We need a smooth running track between a pool robot's ASA cover and its turning head. Radii are from the head's axis and heights from the cover's seat, in mm.

The seat is flat from radius 60 to 80.5. Four seams, 1.3 deep, run from it down the dome to the rim at radius 175. The dome is part of a sphere of radius 262, whose centre lies 248 below the seat. The seams are 4.4 wide from radius 118 to 166; inward they widen into the seat with 48 mm radii, to 20 at the pegs, and outward they open to 12 at the rim. Each has a 5.9 hole at radius 109, through which air must escape, and stepped holes at radius 121 and 154: 4 wide to a depth of 4 under the dome, then 2.8 wide for 2.2. Twelve 3 mm balls roll at radius 72.2, and their track must lie 2.5 above the seat. The head's lands pass 0.2 over it. Pegs with 11 mm feet stand at radius 92 in two opposite seams. A moulding stub, under 0.7 high, remains on the seat at radius 68, in line with the pegs.

The load is the light head plus some suction, under chlorinated water, with sun between uses. One per robot, 30,000 a year.

The ring is injection moulded in ASA like the cover, so the two swell alike when they warm together. Its flat part is 2.5 mm thick and unbroken on top, because balls and lands pass all round it.

Four points fill the cover's seams with 0.2 mm to spare a side. Each has two 2.6 mm pins that pass through the cover's holes and are heat-staked to 4.2 mm heads. That holds the long thin points down without a screw showing.

At radius 109 each point has a short chimney with a 3 mm vent through it. Two 11.4 mm holes clear the pegs' feet. Under the flat are two opposite reliefs, 6 mm wide and 0.7 deep, for the cover's stub; with two, the ring goes in either way round and still lies flat.

The model, in FreeCAD:

```python
"""Track ring. The cover's seat is at z = 118.5. The pins are drawn staked; staked = False gives them as moulded."""

import math
import FreeCAD as App
import Part
from FreeCAD import Vector

WALL = 2.5
DRAFT = 1
RIB_DRAFT = 0.6
BODY_R = 175
RIM_Z = 62
DOME_R, DOME_Z = 262, -129.5  # the dome is a part of this sphere
SEAMS = (0, 90, 180, 270)
SEAM_W, SEAM_DEEP, SEAM_BLEND = 4.4, 1.3, 48
SEAM_KNEE, SEAM_FLARE = 171, 12  # the seams open out at the rim
SEAM_PINS, SEAM_PIN_D, SEAM_PIN_DEEP, SEAM_PIN_GRIP = (121, 154), 2.6, 4, 2.2
VENT_R, VENT_D, VENT_BOSS_D = 109, 3, 5.6  # in the seams, at the top of each wheel bay
STAKE_D, STAKE_H = 4.2, 0.8
SEAT_R, SEAT_Z = 80.5, 118.5
HOLE_R = 60
TRACK_Z = 121
STUB_R, STUB_RELIEF_D, STUB_RELIEF_DEEP = 68, 6, 0.7  # the stub of the cover's sprue stands on the seat, in a relief of the track ring
PEG_X = 92
PEG_FOOT_D = 11
PEG_Z = 114.5

ORIGIN, Z_AXIS = Vector(0, 0, 0), Vector(0, 0, 1)


def tan(angle):
    return math.tan(math.radians(angle))


def dome_z(r):
    return DOME_Z + math.sqrt(DOME_R ** 2 - r * r)


def post(d, z0, z1, draft=RIB_DRAFT):
    """A round boss or core pin: d across at z0, narrowing toward z1."""
    length, base, direction = abs(z1 - z0), Vector(0, 0, z0), Vector(0, 0, z1 - z0)
    if draft:
        solid = Part.makeCone(d / 2, d / 2 - length * tan(draft), length, base, direction)
    else:
        solid = Part.makeCylinder(d / 2, length, base, direction)
    return solid.rotated(ORIGIN, Z_AXIS, 30)


def turned(*corners):
    """A section of corners (r, z), revolved about z."""
    points = [Vector(r, 0, z) for r, z in corners]
    section = Part.Face(Part.makePolygon(points + points[:1]))
    return section.revolve(ORIGIN, Z_AXIS, 360).rotated(ORIGIN, Z_AXIS, 20)


def turns(shape, angles):
    return [shape.rotated(ORIGIN, Z_AXIS, a) for a in angles]


def dome(depth):
    """All that lies more than depth under the dome."""
    return Part.makeSphere(DOME_R - depth, Vector(0, 0, DOME_Z)).rotated(ORIGIN, Z_AXIS, 45)


def star(grow):
    """The sunk middle of the cover, and the four seams that run out of it."""
    half, knee, end, flare = SEAM_W / 2 + grow, SEAM_KNEE - grow * tan(22.5), BODY_R + 10, SEAM_FLARE - grow
    seat, blend = SEAT_R + grow, SEAM_BLEND - grow
    blend_y = half + blend
    blend_x = math.sqrt((seat + blend) ** 2 - blend_y ** 2)
    angle = math.degrees(math.atan2(blend_y, blend_x))
    flare_x = knee - flare * tan(22.5)
    flare_end = Vector(flare_x + flare * math.sqrt(0.5), half + flare * (1 - math.sqrt(0.5)), 0)
    corner = Vector(end, end - knee + half, 0)
    side = [
        Part.makeCircle(blend, Vector(blend_x, blend_y, 0), Z_AXIS, 180 + angle, 270),
        Part.LineSegment(Vector(blend_x, half, 0), Vector(flare_x, half, 0)).toShape(),
        Part.makeCircle(flare, Vector(flare_x, half + flare, 0), Z_AXIS, 270, 315),
        Part.LineSegment(flare_end, corner).toShape(),
    ]
    arm = [e.mirror(ORIGIN, Vector(0, 1, 0)) for e in side]
    arm.append(Part.LineSegment(Vector(corner.x, -corner.y, 0), corner).toShape())
    arm += side[::-1]
    arm.append(Part.makeCircle(seat, ORIGIN, Z_AXIS, angle, 90 - angle))
    return Part.Face(Part.Wire([e.rotated(ORIGIN, Z_AXIS, a) for a in SEAMS for e in arm]))


staked = True

ring = dome(0).common(post(2 * BODY_R - 1.5, RIM_Z, TRACK_Z, 0))
ring = ring.cut(dome(SEAM_DEEP).common(post(3 * BODY_R, 0, SEAT_Z, 0)))
ring = ring.common(star(-0.2).translated(Vector(0, 0, RIM_Z - 1)).extrude(Vector(0, 0, TRACK_Z - RIM_Z + 2)))
ring = ring.cut(post(2 * HOLE_R + 2, TRACK_Z + 1, SEAT_Z - 1))
for x in (PEG_X, -PEG_X):
    ring = ring.cut(post(PEG_FOOT_D + 0.4, PEG_Z - 10, TRACK_Z + 1, 0).translated(Vector(x, 0, 0)))
for x in (STUB_R, -STUB_R):  # the ring goes in either way round
    ring = ring.cut(post(STUB_RELIEF_D, SEAT_Z, SEAT_Z + STUB_RELIEF_DEEP, DRAFT).translated(Vector(x, 0, 0)))

# Vents: the air in the cover's wheel bays leaves through these as the robot sinks
chimney = post(VENT_BOSS_D, dome_z(VENT_R) + 2, dome_z(VENT_R) - 7).translated(Vector(VENT_R, 0, 0))
chimney = chimney.common(dome(SEAM_DEEP / 2)).cut(dome(SEAM_DEEP + WALL))
vent = post(VENT_D, dome_z(VENT_R) - 8, TRACK_Z, 0).translated(Vector(VENT_R, 0, 0))
ring = ring.fuse(turns(chimney, SEAMS))
ring = ring.cut(turns(vent, SEAMS))

for r in SEAM_PINS:
    shoulder, half = dome_z(r) - SEAM_PIN_DEEP, SEAM_PIN_D / 2
    neck, foot = half - 0.03, shoulder - SEAM_PIN_GRIP
    tip = foot - STAKE_H * (STAKE_D / (2 * neck - 0.05)) ** 2
    end = ((STAKE_D / 2, foot), (STAKE_D / 2, foot - STAKE_H), (0, foot - STAKE_H)) if staked else ((neck - 0.05, tip), (0, tip))
    pin = turned((0, shoulder + 6), (half + 0.55, shoulder + 6), (half + 0.4, shoulder), (half, shoulder), (neck, foot), *end)
    pin = pin.translated(Vector(r, 0, 0)).common(dome(SEAM_DEEP / 2))
    ring = ring.fuse(turns(pin, SEAMS))

result = ring.removeSplitter()
Part.show(result)
```
